A hydraulic motor inside a tube has two side ports whose hoses must leave nearly parallel. This piece takes oil from one port to a screwed fitting and turns its direction.

Datum: the motor's port face.

- Port bore 24 mm; four M12 threads, 23 mm deep, on 57.2 x 27.8 mm.
- The port face lies in a 94 mm round recess.
- The fitting has an M33 x 2 stud 18 mm long and a 40 mm seat. It must lean 22 degrees from the port's axis, along the 27.8 mm spacing.
- The fitting's body is 33 mm long; the hose thread beyond must start, measured on its axis, outside a cover whose surface is 91 mm above the datum.
- Pressure 350 bar, reversing between supply and return; clear bore at least 19 mm.
- Mud and water can reach it.
- Quantity: 200 a year.

Leaning the fitting means a solid block with one slanted face. I turn it from C45 at 90 mm, which enters the recess with 2 mm all round, then cut the slant and its thread on an angle plate. Zinc plating protects it.

The slant's middle is 62 mm above the motor. On its axis, the fitting's body then ends at 62 + 33 cos 22° = 93 mm, just outside the cover. A 24 mm hole from below meets the threaded hole from the slant.

An O-ring of 3.5 mm cord lies in a groove 2.8 mm deep and 40 mm across, squeezed by a fifth. Pressure on that circle lifts with 35 MPa x 1,257 mm² = 44 kN, or 11 kN for each M12 screw.

The counterbores leave 50 mm under the heads, so 70 mm screws enter the motor by 20 mm. On the low side the heads stand above the slant, but they clear the fitting's neck.

The model, in FreeCAD:

```python
"""Port flange."""

from math import cos, radians, sin, tan

import FreeCAD as App
import Part
from FreeCAD import Vector

EDGE = 1
PORT_D = 90
PORT_H = 72
PORT_BORE = 24
PORT_BOLTS = (57.2, 27.8)
PORT_M = 12
PORT_SINK = 22
PORT_SLANT, SLANT_AT, PORT_BORE_L = 22, 62, 35  # its slanted face leans the fitting, so that the motor's two hoses leave nearly parallel
PORT_GROOVE = (31, 40, 2.8)
STUD_M = 33
STUD_PITCH = 2
STUD_L = 18
PORT_THREAD_L = 36
CLEARANCE = {8: 9, 10: 11, 12: 13.5, 16: 17.5, 20: 22}  # ISO 273
COUNTERBORE = {8: 15, 10: 18, 12: 20}
POINT = tan(radians(31)) / 2  # of a twist drill, over its diameter
SLANT_ORIGIN = Vector(0, 0, SLANT_AT)
SLANT_NORMAL = Vector(0, sin(radians(PORT_SLANT)), cos(radians(PORT_SLANT)))  # of the face of a port flange that its fitting bears on


def bore(d, depth):
    """A cylinder that goes down from the slanted face."""
    return Part.makeCylinder(d / 2, depth, SLANT_ORIGIN, SLANT_NORMAL * -1)


def drilled(d, depth):
    """A drilled hole that goes up from the bottom, with the drill's point."""
    point = Part.makeCone(d / 2, 0, d * POINT, Vector(0, 0, depth))
    return Part.makeCylinder(d / 2, depth).fuse(point)


flange = Part.makeCylinder(PORT_D / 2, PORT_H)
flange = flange.makeChamfer(EDGE, [e for e in flange.Edges if isinstance(e.Curve, Part.Circle)])
for x in (-PORT_BOLTS[0] / 2, PORT_BOLTS[0] / 2):
    for y in (-PORT_BOLTS[1] / 2, PORT_BOLTS[1] / 2):
        flange = flange.cut(Part.makeCylinder(CLEARANCE[PORT_M] / 2, PORT_H, Vector(x, y, 0)))
        flange = flange.cut(Part.makeCylinder(COUNTERBORE[PORT_M] / 2, PORT_SINK, Vector(x, y, PORT_H - PORT_SINK)))

above = Part.makeCylinder(2 * PORT_D, PORT_H, SLANT_ORIGIN, SLANT_NORMAL)
groove = Part.makeCylinder(PORT_GROOVE[1] / 2, PORT_GROOVE[2]).cut(
    Part.makeCylinder(PORT_GROOVE[0] / 2, PORT_GROOVE[2])
)

result = (
    flange.cut(above)
    .cut(drilled(PORT_BORE, PORT_BORE_L))
    .cut(bore(STUD_M - STUD_PITCH, PORT_THREAD_L))
    .cut(bore(STUD_M, STUD_L + 2 * STUD_PITCH))
    .cut(groove)
    .removeSplitter()
)
Part.show(result)
```
